- Sits at the lower end of a sprung hoist-belt anchor. It passes the belt's pull into the load, and shows a sensor when the belt goes slack.
- Datum: the anchor screw's axis, and the plane of the seat's upper face.
- An M12 screw passes through it; its nut, 18 across flats, pulls up from below.
- On top stand a tube, 16 across, that is clamped on the screw; round it a steel sleeve, 17 inside and 20 outside, which takes the pull; and round that a spring 30 across.
- An inductive sensor, 12 across, looks down from above, its axis 27 from the datum. It must see steel 2 mm away while the belt is taut, whichever way the seat has turned. Slack, the seat drops 8 mm.
- A sheet wall stands 36 from the axis.
- Load: up to 1.7 kN.
- Damp air; 24 a year.

The sensor sets the diameter. Its face reaches out to 27 + 6 = 33 mm from the axis, and the seat can turn on its screw, so it has to be a full disc and not a tongue. At 68 mm across it covers the sensor by 1 mm and still clears the wall by 2.

The pull hardly bends it: the nut presses from below at almost the same radius as the sleeve does from above. The sleeve's end has 87 mm², so 1.7 kN gives about 20 N/mm² under it. Four millimetres of sheet are ample and keep the rim flat enough for a 2 mm sensing gap.

It is laser cut from S235, which an inductive sensor sees well, with a 13.5 hole for the M12 screw. Turning it from 70 mm bar would waste time on a plain disc. I zinc it instead of painting, since paint would creep under the nut and loosen the setting.

The model, in FreeCAD:

```python
"""Spring seat."""

import FreeCAD as App
import Part
from FreeCAD import Vector

CLEAR = {5: 5.5, 6: 6.6, 8: 9, 10: 11, 12: 13.5, 16: 17.5}  # ISO 273 medium
SPRING_SEAT_D = 68
SPRING_SEAT_T = 4


def ring(inner, outer, low, high):
    base = Vector(0, 0, low)
    body = Part.makeCylinder(outer / 2, high - low, base)
    return body.cut(Part.makeCylinder(inner / 2, high - low, base))


def make_spring_seat():  # also the belt sensor's flag: 2 from its face while the belt is taut, 10 when it is slack
    return ring(CLEAR[12], SPRING_SEAT_D, -SPRING_SEAT_T, 0)


result = make_spring_seat()
Part.show(result)
```
